Design the rope reel of a pull starter, 200,000 a year. Datum: its axis, z towards the engine, mm. Seen from there it drives anticlockwise.

- Fixed nylon post: 8.2 thick above a shoulder at z −12, 10.5 below it, 13.2 from z −25.5 to the floor at −37.1, which it meets in a 1.5 fillet. Below the shoulder its sides widen downward by 0.5°.
- Well ribs at radius 31.
- Rope: 3 thick, at least 750 of stroke, centred on z −21.1; end knot 7.5.
- Rewind spring: strip below z −29.1, with an open inner hook of 1.6 inside radius, 10.7 from the axis.
- Coil spring: 18.6 inside, 24.2 outside, from z −26.6 up; its 2.8 mm bottom leg points outward to radius 20, parallel to the radius through the coil's lower end and 4.2 anticlockwise of it.
- Nylon driver: bore 14 at its top, widening downward by 0.5° a side, z −23 to −10.7; flange 40.2 across, underside z −13.2; a 30° lug at radius 17.6 to 19.6, down to z −18.2. At rest the lug's leading edge stands 20° clockwise of the radius through the coil's lower end; the driver may lag 75° and lead 20°.

Pull: 150 N. Moulds: two side cores.

The reel rubs on nylon inside and out, so it is moulded in acetal. Its bore clears the post by 0.15 mm all round and follows its step; a 13.7 mm journal carries the driver.

The drum is 45.6 mm across and the groove 11.2 mm wide. Three turns of rope lie side by side in two layers, and 5.25 turns hold 838 mm. The 61 mm flanges stand 2 mm above the rope. Two slides open the groove, and one of them cores the rope hole.

The hollow front does three jobs. A 1 mm fence keeps the coil apart from the knot, which sits in its own walled pocket. A slot holds the coil's leg. A cross rib stops the driver's lug at 75° of lag, and the leg's seat stops it at 20° of lead.

Behind, a snail-shaped arbor has a nose that pulls the spring's hook, and a ramp that slides under it in reverse. Its bevelled end finds the spring's eye on assembly.

The model, in FreeCAD:

```python
"""Reel."""

from math import asin, atan, cos, degrees, radians, sin, tan
import FreeCAD as App
import Part
from FreeCAD import Vector

RING_TOP = -11
REEL_TOP = -13.5
REEL_WALL, GROOVE_W = 2, 11.2
ROPE_Z = REEL_TOP - REEL_WALL - GROOVE_W / 2
WEB_TOP = ROPE_Z - GROOVE_W / 2
REEL_BACK = WEB_TOP - REEL_WALL
STRIP_T, STRIP_W = 0.4, 8
FLOOR = REEL_BACK - STRIP_W - 0.4
HUBS_MEET = -23
ANCHOR_ANGLE = 90
POST_D, POST_TIP_D, POST_ROOT_D, POST_DRAFT, PLAY = 10.5, 8.2, 13.2, 0.5, 0.3
POST_SHOULDER, CONE_TOP, CONE_H, ROOT_FILLET = -12, -24.2, 1.25, 1.5
REEL_R, RING_IN, RING_OUT = 30.5, 20.9, 22.7
NOTCH_W, NOTCH_R, NOTCH_ANGLE, NOTCH_CORNER = 2.9, 26.7, -83, 0.8
DRUM_R, HUB_R, JOURNAL_R = 22.8, 8.5, 6.85
FENCE_T, FENCE_TOP, FENCE_DRAFT, SEAT_RIB_T = 1, -14, 0.6, 2.4  # the wall round the coil spring, and the ribs beside its leg
POCKET_SPAN, RIB_SPAN = 60, 7  # degrees of the knot's pocket and of a cross rib
LEG_ANGLE = 16
ROOM_R = 12.5
LUG_SPAN = 30
WIRE, COIL_R = 2.8, 10.7
LEG_BEND = 1.5 * WIRE
LOW_LEG = 4.6
TWIST, KICK = 75, 20  # degrees that the lug allows under drive, and backward
COIL_ANGLE = LEG_ANGLE + degrees(atan(LEG_BEND / COIL_R))
LUG_ANGLE = COIL_ANGLE - KICK - LUG_SPAN
HOOK_R = 1.8
STRIP_GAP = 0.05
ARBOR_R, NOSE_R, NOSE_WRAP, ARBOR_LEAD = 8.1, 10.7, 135, 2.2
ARBOR_END = FLOOR + ROOT_FILLET + 0.1
ROPE_HOLE = 3.6

ORIGIN, Y_AXIS, Z_AXIS = Vector(0, 0, 0), Vector(0, 1, 0), Vector(0, 0, 1)


def polar(r, angle):
    return r * cos(radians(angle)), r * sin(radians(angle))


def lean(height, angle):
    return abs(height) * tan(radians(angle))


def outline(start, *steps):
    """A closed wire from start: a point draws a line to it, a pair (middle, end) draws an arc."""
    edges, here = [], start
    for step in (*steps, start):
        if isinstance(step, tuple):
            edges.append(Part.Arc(here, *step).toShape())
            here = step[1]
        else:
            edges.append(Part.LineSegment(here, step).toShape())
            here = step
    return Part.Wire(edges)


def post_side(gap=0):
    """The post's bearing faces from the top down, as points of a profile; with a gap, the reel's bore."""
    r, root, cone_foot = POST_D / 2 + gap, POST_ROOT_D / 2 + gap, CONE_TOP - CONE_H
    return [(r, POST_SHOULDER), (r + lean(CONE_TOP - POST_SHOULDER, POST_DRAFT), CONE_TOP + gap, ROOT_FILLET),
            (root, cone_foot + gap, 0.6), (root + lean(ARBOR_END - cone_foot, POST_DRAFT), ARBOR_END)]


def turned(*points, span=360):
    """A solid of revolution about z through (r, z) or (r, z, corner radius); the first corner is sharp."""
    corners = [Vector(p[0], 0, p[1]) for p in points]
    steps = []
    for i, corner in enumerate(corners):
        if len(points[i]) == 2:
            steps.append(corner)
            continue
        radius = points[i][2]
        before = (corners[i - 1] - corner).normalize()
        after = (corners[(i + 1) % len(corners)] - corner).normalize()
        half = before.getAngle(after) / 2
        inward = (before + after).normalize()
        setback = radius / tan(half)
        steps.append(corner + before * setback)
        steps.append((corner + inward * (radius / sin(half) - radius), corner + after * setback))
    return Part.Face(outline(*steps)).revolve(ORIGIN, Z_AXIS, span)


def drafted(r, z0, z1, angle, span=360):
    """A round post of radius r at z0, whose wall leans in toward z1."""
    return turned((0, z0), (r, z0), (r - lean(z1 - z0, angle), z1), (0, z1), span=span)


def reel_body():
    front, flare = REEL_TOP - REEL_WALL, lean(REEL_R - DRUM_R, 2)
    lip = POST_TIP_D / 2 + PLAY
    return turned((lip, RING_TOP), (lip, POST_SHOULDER), *post_side(PLAY / 2), (ARBOR_R - 0.5, ARBOR_END), (ARBOR_R - 0.4, REEL_BACK),
                  (REEL_R, REEL_BACK, 0.6), (REEL_R, WEB_TOP - flare, 0.9), (DRUM_R, WEB_TOP, 1),
                  (DRUM_R, front, 1), (REEL_R, front + flare, 0.6), (REEL_R, REEL_TOP, 0.4),
                  (RING_OUT + 0.1, REEL_TOP), (RING_OUT, RING_TOP, 0.4), (RING_IN, RING_TOP, 0.3),
                  (RING_IN - lean(WEB_TOP - RING_TOP, FENCE_DRAFT), WEB_TOP, 0.5), (HUB_R, WEB_TOP, 0.5), (HUB_R - 0.05, HUBS_MEET, 0.3),
                  (JOURNAL_R + lean(HUBS_MEET - RING_TOP, POST_DRAFT), HUBS_MEET), (JOURNAL_R, RING_TOP, 0.4))


def arbor():
    """A snail with a nose for the rewind spring's inner hook. Its bevelled end enters the spring's eye; turned forward it picks up the hook, and backward it ramps under it."""
    nose_r = HOOK_R - STRIP_T / 2 - STRIP_GAP
    ramp_r = (NOSE_R + ARBOR_R) / 2
    # The back's arc rises from (-ARBOR_R, 0) and ends where the nose does
    x, y = polar(nose_r, NOSE_WRAP)
    chord = ARBOR_R + NOSE_R - nose_r + x
    back_r = (chord**2 + y**2) / (2 * chord)

    def half(r):
        return drafted(r, REEL_BACK, ARBOR_END, POST_DRAFT, span=180)

    back = half(back_r).translated(Vector(back_r - ARBOR_R, 0, 0))
    nose = half(nose_r).translated(Vector(NOSE_R - nose_r, 0, 0))
    ramp = half(ramp_r).rotated(ORIGIN, Z_AXIS, 180).translated(Vector(NOSE_R - ramp_r, 0, 0))
    snail = back.fuse(nose).fuse(ramp).removeSplitter().rotated(ORIGIN, Z_AXIS, ANCHOR_ANGLE)
    inside, tip = POST_ROOT_D / 2 + PLAY + 0.1, ARBOR_R - 0.5
    bevel = turned((inside, REEL_BACK), (inside, ARBOR_END), (tip, ARBOR_END), (NOSE_R + 0.1, ARBOR_END + ARBOR_LEAD), (NOSE_R + 0.1, REEL_BACK))
    return snail.common(bevel)


def leg_outline(z, width, run):
    """The outline at z of the slot for the coil spring's bottom leg: a quarter bend, then a straight run."""
    inner, outer = LEG_BEND - width / 2, LEG_BEND + width / 2

    def at(x, y):
        return Vector(COIL_R + LEG_BEND + x, y, z)

    return outline(
        at(-outer, 0),
        (at(*polar(outer, 135)), at(0, outer)),
        at(run, outer),
        at(run, inner),
        at(0, inner),
        (at(*polar(inner, 135)), at(-inner, 0)),
    )


def reel_walls():
    """The fence round the coil spring, the seat for its bottom leg, the ends of the knot's pocket and the rib that stops the driver's lug."""
    height = FENCE_TOP - WEB_TOP
    spread = lean(height, FENCE_DRAFT)  # how far each wall leans out at its foot
    slot_w = WIRE + 2 * PLAY

    def round_wall(r, draft):
        # Turned so that the seam of the round face falls in the leg's slot
        return drafted(r, FENCE_TOP, WEB_TOP, draft).rotated(ORIGIN, Z_AXIS, 12)

    walls = round_wall(ROOM_R + FENCE_T, -FENCE_DRAFT)
    seat_w = LEG_BEND + slot_w / 2 + SEAT_RIB_T
    seat_end = outline(
        Vector(0, -spread, WEB_TOP),
        Vector(0, seat_w + spread, WEB_TOP),
        Vector(0, seat_w, FENCE_TOP),
        Vector(0, 0, FENCE_TOP),
    )
    walls = walls.fuse(Part.Face(seat_end).extrude(Vector(DRUM_R, 0, 0)))

    starts = (180 - POCKET_SPAN / 2 - RIB_SPAN, 180 + POCKET_SPAN / 2, LUG_ANGLE - TWIST - RIB_SPAN)

    def rib_outline(z, out):
        near, far = (
            (x, x * tan(radians(RIB_SPAN / 2)) + out / cos(radians(RIB_SPAN / 2))) for x in (ROOM_R / 2, DRUM_R)
        )
        return outline(
            Vector(near[0], -near[1], z), Vector(far[0], -far[1], z), Vector(far[0], far[1], z), Vector(near[0], near[1], z)
        )

    rib = Part.makeLoft([rib_outline(WEB_TOP, spread), rib_outline(FENCE_TOP, 0)], True, True)
    for start in starts:
        walls = walls.fuse(rib.rotated(ORIGIN, Z_AXIS, start - COIL_ANGLE + RIB_SPAN / 2))
    walls = walls.removeSplitter()

    slot = Part.makeLoft(
        [
            leg_outline(FENCE_TOP, slot_w, LOW_LEG + 0.4),
            leg_outline(WEB_TOP, slot_w - 2 * spread, LOW_LEG + 0.4 - spread),
        ],
        True,
        True,
    )
    return (
        walls.common(round_wall(RING_IN + 0.5, -FENCE_DRAFT))
        .cut(round_wall(ROOM_R, FENCE_DRAFT))
        .cut(slot)
        .removeSplitter()
        .rotated(ORIGIN, Z_AXIS, COIL_ANGLE)
    )


def rope_hole():
    """Through the drum, flared where the rope bends into the groove."""
    r, depth = ROPE_HOLE / 2, DRUM_R - RING_IN + 1
    bore = turned((0, -depth), (r, -depth), (r, -0.8), (r + 1, 0.2), (0, 0.2))
    return bore.rotated(ORIGIN, Y_AXIS, -90).translated(Vector(-DRUM_R, 0, ROPE_Z))


def rope_notch():
    """A round-ended notch in the front flange, with rounded corners at the rim."""
    half_w, rim = NOTCH_W / 2, REEL_R + 0.1
    corner_y = half_w + NOTCH_CORNER
    turn = degrees(asin(corner_y / (rim - NOTCH_CORNER)))
    corner_x = polar(rim - NOTCH_CORNER, turn)[0]
    dx, dy = polar(NOTCH_CORNER, (turn - 90) / 2)
    mid_x, mid_y = corner_x + dx, corner_y + dy
    rim_x, rim_y = polar(rim, turn)

    def at(x, y):
        return Vector(x, y, REEL_TOP)

    notch = outline(
        at(NOTCH_R + half_w, -half_w),
        (at(NOTCH_R, 0), at(NOTCH_R + half_w, half_w)),
        at(corner_x, half_w),
        (at(mid_x, mid_y), at(rim_x, rim_y)),
        at(REEL_R + 1, rim_y),
        at(REEL_R + 1, -rim_y),
        at(rim_x, -rim_y),
        (at(mid_x, -mid_y), at(corner_x, -half_w)),
    )
    return Part.Face(notch).extrude(Vector(0, 0, -REEL_WALL)).rotated(ORIGIN, Z_AXIS, NOTCH_ANGLE)


reel = reel_body().fuse(arbor()).fuse(reel_walls()).removeSplitter()
# Rope hole to the knot, and the notch that holds the rope while the spring is preloaded
reel = reel.cut(rope_hole()).cut(rope_notch()).removeSplitter()

result = reel
Part.show(result)
```
